This wheel turns a slat-chain track at either end of a combat robot's pod, as driver or as idler. Four are needed a year, all alike.

Measured from the track's middle plane: the chain has a pitch of 38.1 mm and hinge knuckles of 14.3 mm diameter, one of which spans 23.4 to 37.7 mm on each side. The slats' undersides lie 2.35 mm outside the line of the hinge pins. Two sealed 6205 bearings (25 x 52 x 15 mm) have their outer faces at 44 mm on each side, on a fixed axle. On drivers, a chain wheel with a 62 mm bore lies flat against the wheel at 38 mm on one side, held by six M6 screws on a 78 mm circle. It brings 40 N m at peak. At 525 rpm the track must run at 3.7 m/s, among grit.

At 525 rpm and 3.7 m/s the track moves 419 mm a turn, which is eleven pitches. That puts the pins on a radius of 67.6 mm.

Two 8 mm discs carry the pockets. They stand 30 to 38 mm from the middle, so each bears on one knuckle. The pockets are 14.8 mm wide for 14.3 mm knuckles. The rim's diameter is 133 mm, which leaves 0.7 mm under the middle of a slat.

A 62 mm hub joins the discs and holds the bearings at its ends, with 5 mm of wall round them. A 46 mm bore between them leaves shoulders to press against. Past each disc the hub becomes a 6 mm spigot that centres the chain wheel.

I turn it from 6061-T6 billet and mill pockets and holes through both discs. Six 22 mm holes save weight. Every wheel gets the M6 threads, so any one can drive.

CAD program (build123d, mm):

```python
"""Track wheel. Drive sprocket and idler alike: two discs with pockets for the track's knuckles, on one hub."""

import math
from build123d import *

LEAD_IN = 0.5
SLAT_PITCH = 38.1
WHEEL_TEETH = 11
WHEEL_PITCH_R = SLAT_PITCH / 2 / math.sin(math.pi / WHEEL_TEETH)
FINAL_SCREWS = 6
FINAL_SCREW_R = 39


def polar(radius, angle, about=(0, 0)):
    return about[0] + radius * math.cos(math.radians(angle)), about[1] + radius * math.sin(math.radians(angle))


def ring(radius, count, start=0, about=(0, 0)):
    return [polar(radius, start + k * 360 / count, about) for k in range(count)]


WHEEL_BEARING = (25, 52, 15)
WHEEL_D, WHEEL_L, WHEEL_W, DISC_T, WHEEL_HUB_D, WHEEL_BORE, POCKET_D = 133, 88, 76, 8, 62, 46, 14.8
WHEEL_HOLE_D, WHEEL_HOLE_R = 22, 45
WHEEL_PRESS = 0.02
SEAT_PLAY = 0.05
DOWN = (Align.CENTER, Align.CENTER, Align.MAX)
OVER = Rot(180, 0, 0)


def on(points, z, over=False):
    return [Pos(x, y, z) * (OVER if over else Rot(0, 0, 0)) for x, y in points]


def bored(places, d, depth):
    with Locations(*places):
        Cylinder(d / 2, depth, align=DOWN, mode=Mode.SUBTRACT)


def section(points):
    """Half the section of a turned piece, from (radius, height) points."""
    with BuildSketch(Plane.XZ) as half:
        Polygon(*points, align=None)
    return half.sketch


def seat_profile(bearing, press, bore, half):
    """The inside of a wheel from one end to its middle: the bearing's seat, a shoulder and the bore."""
    seat, depth = (bearing[1] - press) / 2, bearing[2]
    return [(seat + LEAD_IN, half), (seat, half - LEAD_IN), (seat, half - depth), (bore / 2, half - depth), (bore / 2, 0)]


def whole(half):
    """A section from its upper half, which starts and ends on the middle plane."""
    return half[1:-1] + [(r, -z) for r, z in half[-2:0:-1]]


def track_wheel_profile():
    hub, spigot, rim, face, half = WHEEL_HUB_D / 2, (WHEEL_HUB_D - SEAT_PLAY) / 2, WHEEL_D / 2, WHEEL_W / 2, WHEEL_L / 2
    outside = [(hub, 0), (hub, face - DISC_T), (rim, face - DISC_T), (rim, face), (spigot, face), (spigot, half - LEAD_IN), (spigot - LEAD_IN, half)]
    return whole(outside + seat_profile(WHEEL_BEARING, WHEEL_PRESS, WHEEL_BORE, half))


WHEEL_POCKETS, WHEEL_HOLES, FINAL_SCREW_AT = ring(WHEEL_PITCH_R, WHEEL_TEETH), ring(WHEEL_HOLE_R, FINAL_SCREWS, 180 / FINAL_SCREWS), ring(FINAL_SCREW_R, FINAL_SCREWS)

with BuildPart() as wheel:
    revolve(section(track_wheel_profile()), Axis.Z)
    bored(on(WHEEL_POCKETS, WHEEL_W / 2), POCKET_D, WHEEL_W)
    bored(on(WHEEL_HOLES, WHEEL_W / 2), WHEEL_HOLE_D, WHEEL_W)
    bored(on(FINAL_SCREW_AT, -WHEEL_W / 2, True), 6, DISC_T)

result = wheel.part
```
